A wide belt conveyor is driven by a 100 mm drum. This part holds the drum's free end to the side of the conveyor bed. Positions are from the drum's axis: "along" points toward the bed, "up" is vertical.

- Bearing: two-bolt flange unit, bore 25, flange 130 x 68 x 14 mm, standing upright on the outer face; M12 bolts 49.5 mm above and below the axis.
- The drum's shaft passes through with a 32 mm shoulder.
- Bed: its folded side starts 60 mm along and reaches from 6 mm below to 50 mm above the axis. It has M6 threads at 100 and 140 mm along, 16 mm up.
- Load: 1.6 kN belt pull toward the bed, acting 16 mm outside the outer face.
- Dry hall with paper dust.
- 20 a year.

The plate has to carry the bearing beside the end of the bed and bring its pull back to two M6 screws. Flat S235, laser-cut, does this without a weld.

It is 12 mm thick so that M12 screws find 11 mm of thread in the plate itself; no nuts are needed behind it. The bearing end is 140 mm high, 5 mm more than the flange at top and bottom. A 40 mm bore clears the shaft shoulder by 4 mm all round.

Toward the bed the plate narrows to a 54 mm high arm that ends at 160 mm. The pull acts 22 mm from the plate's middle plane and bends the arm sideways. At a screw hole 47.4 mm of height remain: 1,600 x 22 / 1,138 = 31 MPa, against a yield of 235. Sloping edges lead from the wide end into the arm, and the corners have a 6 mm radius.

A blank plate would take neither the shaft, the bearing nor the bed's screws, so it has five holes, all right through: the 40 mm bore on the drum's axis, two M12 threads at 49.5 mm above and below the axis, and two 6.6 mm holes for the M6 screws at 100 and 140 mm along, 16 mm up. The model shows the threads at their outside diameter of 12 mm. The laser leaves these two out; they are drilled 10.2 mm and tapped.

The model, in build123d:

```python
"""Drum bearing plate."""

import math
from collections import defaultdict
from build123d import *

LOW = (Align.CENTER, Align.CENTER, Align.MIN)
PLATE = 12
SLOT_W = 9


def anticlockwise(points):
    area = sum(a[0] * b[1] - a[1] * b[0] for a, b in zip(points, [*points[1:], points[0]]))
    return list(points) if area > 0 else list(reversed(points))


def outline(points, radius=0, windows=(), slots=(), slot_w=SLOT_W, on=Plane.XY):
    """A plate's outline with rounded corners; windows from corner to corner, slots from centre to centre."""
    with BuildSketch(on) as sketch:
        Polygon(*anticlockwise(points), align=None)
        if radius:
            fillet(sketch.vertices(), radius)
        for x0, y0, x1, y1 in windows:
            with Locations(((x0 + x1) / 2, (y0 + y1) / 2)):
                RectangleRounded(abs(x1 - x0), abs(y1 - y0), min(30, abs(x1 - x0) / 4, abs(y1 - y0) / 4), mode=Mode.SUBTRACT)
        for x0, y0, x1, y1 in slots:
            with Locations(((x0 + x1) / 2, (y0 + y1) / 2)):
                SlotCenterToCenter(math.hypot(x1 - x0, y1 - y0), slot_w, math.degrees(math.atan2(y1 - y0, x1 - x0)), mode=Mode.SUBTRACT)
    return sketch.sketch


def holes(piece):
    """Cuts the holes that HOLES lists for the piece; a thread is drawn at its outside diameter."""
    for size in sorted({hole[2:] for hole in HOLES[piece]}):
        d, depth, pitch = size
        with Locations(*[Plane(hole[0], z_dir=hole[1]).location for hole in HOLES[piece] if hole[2:] == size]):
            Cylinder(d / 2, depth, align=LOW, mode=Mode.SUBTRACT)
            if pitch:
                Cylinder((d - pitch) / 2, depth + 2 * pitch, align=LOW, mode=Mode.SUBTRACT)


HOLES = defaultdict(list)
# From the outer face: place, direction, diameter, depth, and a thread's pitch (0 for a plain hole)
HOLES["Drum bearing plate"] = [
    ((0, 0, PLATE), (0, 0, -1), 40, PLATE, 0),  # clears the shaft's shoulder
    *[((0, y, PLATE), (0, 0, -1), 12, PLATE, 1.75) for y in (-49.5, 49.5)],  # M12, for the flange unit: drill 10.2 and tap
    *[((x, 16, PLATE), (0, 0, -1), 6.6, PLATE, 0) for x in (100, 140)],  # for the bed's M6 screws
]

with BuildPart() as piece:
    extrude(outline([(-40, -70), (45, -70), (90, -10), (160, -10), (160, 44), (75, 44), (45, 70), (-40, 70)], 6), PLATE)
    holes("Drum bearing plate")

result = piece.part
```
